- Upright of the raised frame on a white shaker-pattern wardrobe door, on the side where the hand pulls. 3,000 a year.
- It is glued to a flat core board, 363 × 1,844 mm, flush with one long edge and both ends.
- Two cross rails, 205 mm long and 6 mm thick, butt against its inner edge at top and bottom; an equal upright stands at their far ends. The rails' front edges have 2 mm bevels, and the joints should show as V-grooves.
- Two locating pins, 3 mm across, stand 2.5 mm out of the core, 39.5 mm from its long edge and 600 mm above and below mid-height.
- An M4 knob screw passes through at mid-height, also 39.5 mm in. The knob is 35 mm across.
- Hot plastic film is drawn over face and edges afterwards, and tears on sharp corners.
- The router takes 1,250 mm at most.

The film hides the surface, so plain MDF will do, with no facing. The strip is 1,844 mm long, too long for the router, so every shape on it is a straight cut that a saw can make.

Its width is what the rails leave: (363 − 205)/2 = 79 mm. It is 6 mm thick, level with the rails. The inner front edge has a 2 mm bevel, which meets the rails' bevels in a V-groove and runs on along the field between them.

The outer edge and both ends slope at 30° from upright, so the front face starts 3.5 mm in. The film then turns in two gentler steps instead of one square corner.

On the glued face, two 3 mm holes, 3 mm deep, drop over the pins and stop the strip from sliding on wet glue. They leave 3 mm of board in front. The knob's screw gets a 5 mm hole right through, in the middle of the width.

CAD program (OpenSCAD, mm):

```openscad
/*
Knob stile.
*/

$fn = 96;

DOOR_H = 1845;
FRAME_T = 6;
FILM = 0.5;
CORE_H = DOOR_H - 2 * FILM;
STILE_W = 79;
BEVEL = 2;
EDGE_SLOPE = 30;  // the door's softened edge is sawn to a slope, not rounded
FRAME_PIN_D = 3;
STILE_PIN_PITCH = 1200;
FRAME_HOLE_DEPTH = 3;
KNOB_HOLE = 5;
BOTH = [-1, 1];
STILE_PINS = [for (s = BOTH) [STILE_W / 2, s * STILE_PIN_PITCH / 2]];
EPS = 0.01;

// Glued face on z = 0, outer edge on x = 0.
module stile_blank() {
    inset = FRAME_T * tan(EDGE_SLOPE);
    intersection() {
        // section
        rotate([90, 0, 0])
            linear_extrude(height = CORE_H, center = true)
                polygon([
                    [0, 0],
                    [STILE_W, 0],
                    [STILE_W, FRAME_T - BEVEL],
                    [STILE_W - BEVEL, FRAME_T],
                    [inset, FRAME_T],
                ]);
        // side
        rotate([90, 0, 90])
            linear_extrude(height = STILE_W)
                polygon([
                    [-CORE_H / 2, 0],
                    [CORE_H / 2, 0],
                    [CORE_H / 2 - inset, FRAME_T],
                    [-CORE_H / 2 + inset, FRAME_T],
                ]);
    }
}

module pin_holes() {
    for (p = STILE_PINS)
        translate([p[0], p[1], -EPS])
            cylinder(d = FRAME_PIN_D, h = FRAME_HOLE_DEPTH + EPS);
}

module knob_hole() {
    translate([STILE_W / 2, 0, -EPS])
        cylinder(d = KNOB_HOLE, h = FRAME_T + 2 * EPS);
}

difference() {
    stile_blank();
    pin_holes();
    knob_hole();
}
```
